A jack's pump lever has a round handle socket on top and two identical side plates below it, 6.6 mm apart. Design the plate; at two per jack that makes 8,000 a year.

The datum is the plunger pin. The link pin is 27 mm behind it, level with it. Both are 8 mm clevis pins with 14 mm heads and 13 mm between head and split pin. The socket is 26 mm in diameter, its axis 21.6 mm above the pins, and it runs from 23 mm in front of the datum to 35 behind. The plates must be rigid with it.

The plunger has a ledge 17.04 mm below its pin, with its edge 7.29 mm towards the link. The plates should land on it when the handle is 36° above level.

At worst the plunger pushes up with 4.54 kN and the link pulls down with 4.26 kN, shared by both plates. The hand pushes 281 N, 436 mm in front of the link pin. Surroundings are damp and oily.

Each cheek ties two pins to the socket and also acts as the lever's upper stop. It is flat, so one compound die pierces and blanks it in a single stroke, and the same piece serves both sides. S355 welds readily to the socket, and paint covers the assembly.

The strip is 3.04 mm. Two plates and the gap make 12.7 mm, inside the pins' 13. Half the plunger's force on an 8 mm pin gives 2,270 / (8 × 3.04) = 93 MPa of bearing pressure.

The stop fixes the underside: 17.04 × cos 36° − 7.29 × sin 36° = 9.5 mm below the pins. The lower corners are rounded to the same 9.5 mm about the holes, which leaves 5.35 mm of metal below them. Above them there are 4.85 mm, which the plunger's push shears at 2,270 / (2 × 4.85 × 3.04) = 77 MPa.

The top edge is 9 mm above the pins, where its inner corner meets the socket. Its straight length takes the weld, and the pin heads stay 2 mm below it. The holes are 8.3 mm, so the pins turn freely.

The model, in build123d:

```python
"""Socket cheek."""

from build123d import *

PIVOT_HOLE = 8.3
LEVER = 27
STRIP_T = 3.04
CHEEK_R = 9.5
CHEEK_TOP = 9
CUT = Mode.SUBTRACT

with BuildPart() as cheek:
    with BuildSketch() as outline:
        with Locations((LEVER / 2, CHEEK_TOP)):
            Rectangle(LEVER + 2 * CHEEK_R, CHEEK_TOP + CHEEK_R, align=(Align.CENTER, Align.MAX))
        fillet(outline.vertices().group_by(Axis.Y)[0], CHEEK_R)
        fillet(outline.vertices().group_by(Axis.Y)[-1], STRIP_T)
        with Locations((0, 0), (LEVER, 0)):
            Circle(PIVOT_HOLE / 2, mode=CUT)
    extrude(amount=STRIP_T)

result = cheek.part
```
